Sixteen of these go on every crawler, 2,400 a year: half of a split rim for a 10 x 3 inch tyre with an inner tube. Two of the same piece, back to back, must make the rim, so that the tyre goes on without levers.

Take the joint face as zero.
- Tyre: bead seat 152 mm across, its outer edge 25 mm from the joint; a flange must hold the bead beyond that.
- Valve: bent, 7.6 mm across, for an 8 mm hole, leaving sideways at 68 mm radius; its stem, 6 mm across, lies in the joint from there to the tube.
- Wheel drum: 116 mm across; it centres the rim and lands 3 mm from the joint, with four M6 screws on a 96 mm circle.

One tyre may take 330 N in a jolt and 18 N m of drive. It works in sewage and grit.

With 2,400 identical pieces a year, a die pays for itself, and A380 fills thin walls well. Black paint protects it.

Everything follows from drawing it out of the die. The bead seat has 1 degree of draft and reaches 152 mm at its outer end, where a flange 164 mm across holds the bead. The inside has about 2 degrees. The ring that takes the joining screws is 6.5 mm thick, so seven pockets, 3.5 mm deep, bring it back to about 3 mm, like the web. The eighth place is a channel for the valve's stem.

A 116.3 mm pilot is cast in to centre on the drum. Without draft, the pilot, the bore and the flange's edge would drag in the die, so they have about 2 degrees: pilot and bore widen away from the joint, by 0.1 mm a side over their 3 mm, and the flange's edge narrows that way. The 116.3 mm is the pilot's narrow end, so the drum always enters. Four plain holes and four M5 threads alternate round a 130 mm circle, placed so that one half's screws find the other's threads. They are drilled and tapped in one set-up. Off the drum, these screws alone hold the halves against the tyre's pressure, and a plain ring wouldn't warn whoever undoes them. So "DEFLATE FIRST" is cast on the ring's outer side between two screw places, in letters 3 mm high that stand 0.5 mm proud, with 10 degrees of draft. As both halves are the same piece, it can be read from either side of the rim. The gate is trimmed on a small flat in the flange, away from the bead seat.

The part in FreeCAD (millimetres):

```python
"""Rim half. Two of these, back to back, make a rim: the screws of one run into the threads of the other."""

import math
import FreeCAD as App
import Part
from FreeCAD import Vector

DRUM_D = 116
BEAD_D = 152
BEAD_Z = 25
RIM_WEB = 3
RIM_RING = 6.5
RIM_BOLTS_R = 48
RIM_SCREWS_R = 65
VALVE_R = 68
RIM_POCKET = 3.5
RIM_GATE_X = BEAD_D / 2 + 5.2
WARNING = "DEFLATE FIRST"
LETTER_PITCH = 2.6
LETTER_RISE = 0.5
STROKES = {  # of letters 2 wide and 3 high: each stroke's lower left corner, width and height
    "A": [(0, 0, 0.6, 2.7), (1.4, 0, 0.6, 2.7), (0.3, 2.4, 1.4, 0.6), (0, 0.9, 2, 0.6)],
    "D": [(0, 0, 0.6, 3), (0, 2.4, 1.7, 0.6), (0, 0, 1.7, 0.6), (1.4, 0.3, 0.6, 2.4)],
    "E": [(0, 0, 0.6, 3), (0, 2.4, 2, 0.6), (0, 1.2, 1.7, 0.6), (0, 0, 2, 0.6)],
    "F": [(0, 0, 0.6, 3), (0, 2.4, 2, 0.6), (0, 1.2, 1.7, 0.6)],
    "I": [(0.7, 0, 0.6, 3)],
    "L": [(0, 0, 0.6, 3), (0, 0, 2, 0.6)],
    "R": [(0, 0, 0.6, 3), (0, 2.4, 1.7, 0.6), (0, 1.2, 1.7, 0.6), (1.4, 1.5, 0.6, 1.2), (1.1, 0.6, 0.6, 1), (1.4, 0, 0.6, 0.9)],
    "S": [(0, 0, 2, 0.6), (1.4, 0, 0.6, 1.8), (0, 1.2, 2, 0.6), (0, 1.2, 0.6, 1.8), (0, 2.4, 2, 0.6)],
    "T": [(0, 2.4, 2, 0.6), (0.7, 0, 0.6, 3)],
}
CLEAR = {1.6: 1.8, 2: 2.4, 2.5: 2.9, 3: 3.4, 4: 4.5, 5: 5.5, 6: 6.6}
ORIGIN = Vector(0, 0, 0)
UP = Vector(0, 0, 1)
DOWN = Vector(0, 0, -1)


def polar(r, angle):
    return r * math.cos(math.radians(angle)), r * math.sin(math.radians(angle))


def circle_of(r, angles, z=0):
    return [Vector(*polar(r, a), z) for a in angles]


def outline(corners):
    """An upright polygon of (x, z) corners; a third number rounds that corner."""
    points = [Vector(c[0], c[1], 0) for c in corners]
    ends, arcs = [], []
    for k, c in enumerate(corners):
        at = points[k]
        r = c[2] if len(c) > 2 else 0
        if r:
            back = (points[k - 1] - at).normalize()
            ahead = (points[(k + 1) % len(points)] - at).normalize()
            half = back.getAngle(ahead) / 2
            reach = r / math.tan(half)
            start, end = at + back * reach, at + ahead * reach
            middle = at + (back + ahead).normalize() * (r / math.sin(half) - r)
            arcs.append(Part.Arc(start, middle, end).toShape())
            ends.append((start, end))
        else:
            arcs.append(None)
            ends.append((at, at))
    edges = []
    for k, arc in enumerate(arcs):
        edges.append(Part.LineSegment(ends[k - 1][1], ends[k][0]).toShape())
        if arc:
            edges.append(arc)
    return Part.Face(Part.Wire(edges)).rotated(ORIGIN, Vector(1, 0, 0), 90)


def turn(profile, angle=360):
    """Revolves (radius, z) corners about the z axis."""
    return outline(profile).revolve(ORIGIN, UP, angle)


def drill(places, way, d, depth):
    """Drilled holes."""
    return [Part.makeCylinder(d / 2, depth, at, way) for at in places]


def tap(places, way, d, depth):
    """Threaded holes, at the thread's outer diameter."""
    return drill(places, way, d, depth)


RIM_SCREW_ANGLES = [22.5 + 90 * k for k in range(4)]


def warning():
    """Raised letters on the ring's outer side, midway between two screw places."""
    left, low = (0.6 - len(WARNING) * LETTER_PITCH) / 2, RIM_SCREWS_R - 1.5
    draft = LETTER_RISE * math.tan(math.radians(10))
    letters = []
    for k, letter in enumerate(WARNING):
        strokes = []
        for x, y, wide, high in STROKES.get(letter, []):
            stroke = Part.makeWedge(0, 0, -high, draft - high, draft, wide, LETTER_RISE, 0, -draft, wide - draft)
            stroke = stroke.rotated(ORIGIN, Vector(1, 0, 0), 90)
            strokes.append(stroke.translated(Vector(left + k * LETTER_PITCH + x, low + y, RIM_RING)))
        if len(strokes) > 1:
            letters += strokes[0].multiFuse(strokes[1:]).removeSplitter().Solids
        else:
            letters += strokes
    return letters


def half_section(r, rounding):
    """Half of a pocket's section, from its middle to its drafted side."""
    top = r - RIM_POCKET * math.tan(math.radians(5))
    return [(0, 0), (r, 0), (top, RIM_POCKET, rounding), (0, RIM_POCKET)]


def channel(r, rounding, length):
    """The straight part of a pocket, along y."""
    top = r - RIM_POCKET * math.tan(math.radians(5))
    section = outline([(-r, 0), (r, 0), (top, RIM_POCKET, rounding), (-top, RIM_POCKET, rounding)])
    return section.extrude(Vector(0, length, 0))


def stem_way(outer):
    """For the valve's stem; it runs out through the bead seat."""
    r, half_width = 3, 3.7
    x, y = RIM_SCREWS_R - 4 + r, half_width - r
    way = channel(half_width, 0.5, outer - x).rotated(ORIGIN, UP, -90).translated(Vector(x, 0, 0))
    corner = turn(half_section(r, 0.5), 90)
    end = outline(half_section(r, 0.5)).extrude(Vector(0, 2 * y, 0))
    return way.multiFuse([
        corner.rotated(ORIGIN, UP, 90).translated(Vector(x, y, 0)),
        corner.rotated(ORIGIN, UP, 180).translated(Vector(x, -y, 0)),
        end.rotated(ORIGIN, UP, 180).translated(Vector(x, y, 0)),
    ]).removeSplitter()


def ring_pocket():
    """A slot 35 long and 13 wide, across the x axis."""
    r, c = 13 / 2, (35 - 13) / 2
    end = turn(half_section(r, 1), 180).translated(Vector(0, c, 0))
    middle = channel(r, 1, 2 * c).translated(Vector(0, -c, 0))
    pocket = middle.multiFuse([end, end.rotated(ORIGIN, UP, 180)]).removeSplitter()
    return pocket.translated(Vector(RIM_SCREWS_R + 1, 0, 0))


def rim_casting():
    """Die-cast: 1 degree of draft on the bead seat, 2 inside and on the flange's edge, 5 in the pockets, 10 on the letters."""
    bead, pilot = BEAD_D / 2, DRUM_D / 2 + 0.15
    casting = turn([(41, 0), (bead - 0.45, 0), (bead, BEAD_Z, 0.8), (bead + 6, BEAD_Z), (bead + 5.95, BEAD_Z + 1.5), (bead + 5, BEAD_Z + 2.5), (bead - 2.2, BEAD_Z + 2.5, 2), (bead - 3, RIM_RING, 1),
                    (pilot + 0.6, RIM_RING), (pilot + 0.1, RIM_RING - 0.5), (pilot, RIM_WEB, 0.5), (41.1, RIM_WEB)])
    pocket = ring_pocket()
    casting = casting.cut([pocket.rotated(ORIGIN, UP, a) for a in range(45, 360, 45)])  # they keep the wall even
    casting = casting.cut(stem_way(bead + 4))
    gate = Part.makeBox(bead + 10 - RIM_GATE_X, 40, BEAD_Z + 5, Vector(-bead - 10, -20, 0))
    casting = casting.cut(gate)  # the gate is trimmed off on this flat
    return casting.multiFuse(warning()).removeSplitter()  # for whoever undoes the joining screws


casting = rim_casting()
holes = drill(circle_of(RIM_BOLTS_R, range(45, 360, 90), RIM_WEB), DOWN, CLEAR[6], RIM_WEB)
holes += drill(circle_of(RIM_SCREWS_R, RIM_SCREW_ANGLES), UP, CLEAR[5], RIM_RING)
holes += tap(circle_of(RIM_SCREWS_R, [-a for a in RIM_SCREW_ANGLES]), UP, 5, RIM_RING)
holes += drill([Vector(VALVE_R, 0, 0)], UP, 8, RIM_RING)

result = casting.cut(holes)
Part.show(result)
```
